A greenhouse roof vent is held by a flat stay with a row of holes, hinged to the vent's lower edge. The stay drops over something fixed to the frame: this part.

Datum: the centre line of the 40 mm wide cross bar below the vent, on its inner face; x points up the slope.
- The bar takes M6 bolts anywhere along its centre line.
- The stay is 3 mm thick, with 7.5 mm holes every 40 mm. With the vent shut it lies along the bar, its lower face at x = 43 mm and the centres of its holes 1.5 mm inward of the bar's inner face, and must be held so that it can't swing.
- With the vent open, the stay stands across the bar and hangs by any one of its holes.
- It must lift off by hand, yet not jump off in wind, which pulls on it with 80 N, square to the bar's inner face.
- Outdoors; 12,000 a year.

One flat blank can be both shelf and pegs. I punch it from 5052-H32 sheet, 3.04 mm thick, with no bends. It lies on the bar's inner face, and its upper edge is at 43 mm, so the shut stay rests along it.

Two pegs stand up from that edge, 80 mm apart, or two of the stay's pitches. Both enter the stay when the vent is shut, which stops it swinging; one is enough to hold it open. They are 4.6 mm wide, 5.5 mm over the corners, so they go into a 7.5 mm hole with 1 mm all round at any angle of the stay. At 9 mm long, they reach three times the stay's thickness.

Two 6.6 mm holes take the bolts. The wind's 80 N acts about 25 mm beyond the bar's edge and bends the plate to some 30 MPa. Even at a peg's very tip it would give about 100 MPa, which the alloy stands.

CAD program (OpenSCAD, mm):

```openscad
// Stay bracket. Bolted under the cross bar, x down the slope; the stay rests on its edge, over two pegs

$fn = 96;

VENT_DROP = 490;
HOLE = 6.6;
WASHER_T = 1.6;
STOUT = 3.04;
AXLE_L = 10;
HINGE_DROP = 12.5;
FIN_X = 439.5;
STAY_PITCH = 40;
PEGS = [0, 2 * STAY_PITCH];
PEG_W = 4.6;
PEG_H = 9;
CROSS_X = VENT_DROP - HINGE_DROP;
EYE_X = FIN_X - WASHER_T - AXLE_L / 2;
CORNER_R = 4;

edge = EYE_X + STOUT / 2 - CROSS_X;

module plate() {
    translate([edge, PEGS[0] - 12])
        offset(r = CORNER_R)
            translate([CORNER_R, CORNER_R])
                square([10 - edge - 2 * CORNER_R, PEGS[1] - PEGS[0] + 24 - 2 * CORNER_R]);
}

module pegs() {
    for (y = PEGS)
        hull()
            for (side = [-1, 1])
                translate([edge + side * (PEG_H - PEG_W / 2), y])
                    circle(d = PEG_W);
}

module holes() {
    for (y = PEGS)
        translate([0, y])
            circle(d = HOLE);
}

linear_extrude(height = STOUT)
    difference() {
        union() {
            plate();
            pegs();
        }
        holes();
    }
```
